When a loaded rack-shelf tray is pushed home, each of its two slides must absorb 1.05 J, and then keep the tray shut until it is pulled with 5 to 15 N a slide. Take as datum the plane where the moving members end when shut, and the inner face of the slide's fixed web. The inner member's web, 11 to 12 mm up, has a 6 mm hole centred 5.5 mm ahead of that plane, with a 5.1 mm throat opening to 6.6 mm at the end. The middle member's web, 1.9 to 2.9 mm up, ends on the same plane and follows the blow by about 4 mm. A solid flange stands 17.1 mm behind the plane, up to 14.5 mm high. To hold the piece there is a thin post 7.5 to 8.5 mm behind the plane, 8 mm wide, with barbs 9.4 mm wide from 3.6 mm up and its tip 6.1 mm up. The post can't take the blow. 40,000 a year.

One TPU moulding does the cushioning and the holding. The cushion is a hollow box, 16 mm wide with 3 mm walls, and its 17.1 mm length fills the gap, so its back already leans on the flange and the blow goes there. It must give less than 4.5 mm, or its front wall strikes the post's barbed end, which stands in the hollow. If it gives 4.4 mm, 1.05 J means a peak near 480 N; both are to be tested.

Below it a foot 3.5 mm high snaps under the post's barbs. Its pocket leaves 4.5 mm free in front of the post, so the middle member can push the foot back by its 4 mm without loading the post.

The nose stands ahead of the cushion on a narrower neck. With draft it is about 5.9 mm across where it meets the keyhole, so the throat squeezes it by about 0.75 mm. A 3 mm bore lets it give. The release force needs testing.

The mould parts at the step between foot and cushion, with 0.5 degree of draft each way.

The model, in CadQuery:

```python
"""Bumper. The brief's datum plane is y = 337, with +Y to the rear; the fixed web's inner face is x = 1, with +X up."""

import math

import cadquery as cq

DEPTH = 360
SHEET_T = 1.2  # tray and rear wall, 1.3 with the coat
HEAD_H = 2.2
BRACKET_T = 2.5
WALL_Y = DEPTH - HEAD_H  # back of the shelf's rear wall; the screw heads lie within the depth
STRIP_T = 1
SHUT_Y = 337
TAB_R = 1.5
POST_Y = 343.5
POST_W = 8
BUMPER_W, BUMPER_WALL, BUMPER_STEP_U, BUMPER_TOP_U, BUMPER_PLAY, DRAFT = 16, 3, 4.5, 14, 0.1, 0.5
NOSE_D, NOSE_BORE, NOSE_L, NECK_W = 6, 3, 5.5, 4.6
FLANGE_Y = WALL_Y - SHEET_T - BRACKET_T  # front face of the brackets' rear flanges

foot_l, length = POST_Y + TAB_R + STRIP_T / 2 + BUMPER_PLAY + BUMPER_WALL - SHUT_Y, FLANGE_Y - SHUT_Y
foot_h, cushion_h = BUMPER_STEP_U - STRIP_T, BUMPER_TOP_U - BUMPER_STEP_U
# the openings widen by the draft towards the outer ends
foot_draft = foot_h * math.tan(math.radians(DRAFT))
cushion_draft = cushion_h * math.tan(math.radians(DRAFT))


def section(u, y):
    return cq.Workplane("YZ", origin=(u, y, 0))


def rounded(l, w, r):
    return cq.Sketch().rect(l, w).vertices().fillet(r)


# foot; it gives rearward without loading the post
foot_y = SHUT_Y + foot_l / 2
foot_opening = (
    section(STRIP_T, foot_y)
    .rect(foot_l - 2 * BUMPER_WALL + 2 * foot_draft, POST_W + 2 * BUMPER_PLAY + 2 * foot_draft)
    .extrude(foot_h, taper=DRAFT)
)
foot = (
    section(BUMPER_STEP_U, foot_y)
    .placeSketch(rounded(foot_l, BUMPER_W, 1))
    .extrude(-foot_h, taper=DRAFT)
    .cut(foot_opening)
)

# cushion and nose
cushion_y = SHUT_Y + length / 2
nose_y = SHUT_Y - NOSE_L
neck_l = NOSE_L + BUMPER_WALL / 2  # ends inside the cushion's wall
cushion = (
    section(BUMPER_STEP_U, cushion_y)
    .placeSketch(rounded(length, BUMPER_W, 1))
    .extrude(cushion_h, taper=DRAFT)
)
nose = section(BUMPER_STEP_U, nose_y).circle(NOSE_D / 2).extrude(cushion_h, taper=DRAFT)
neck = (
    section(BUMPER_STEP_U, nose_y + neck_l / 2)
    .rect(neck_l, NECK_W)
    .extrude(cushion_h, taper=DRAFT)
)
cushion_opening = (
    section(BUMPER_TOP_U, cushion_y)
    .placeSketch(
        rounded(
            length - 2 * BUMPER_WALL + 2 * cushion_draft,
            BUMPER_W - 2 * BUMPER_WALL + 2 * cushion_draft,
            0.3 + cushion_draft,
        )
    )
    .extrude(-cushion_h, taper=DRAFT)
)
nose_bore = (
    section(BUMPER_TOP_U, nose_y)
    .circle(NOSE_BORE / 2 + cushion_draft)
    .extrude(-cushion_h, taper=DRAFT)
)

bumper = cushion.union(neck).union(nose).cut(cushion_opening).cut(nose_bore).union(foot)

result = bumper
```
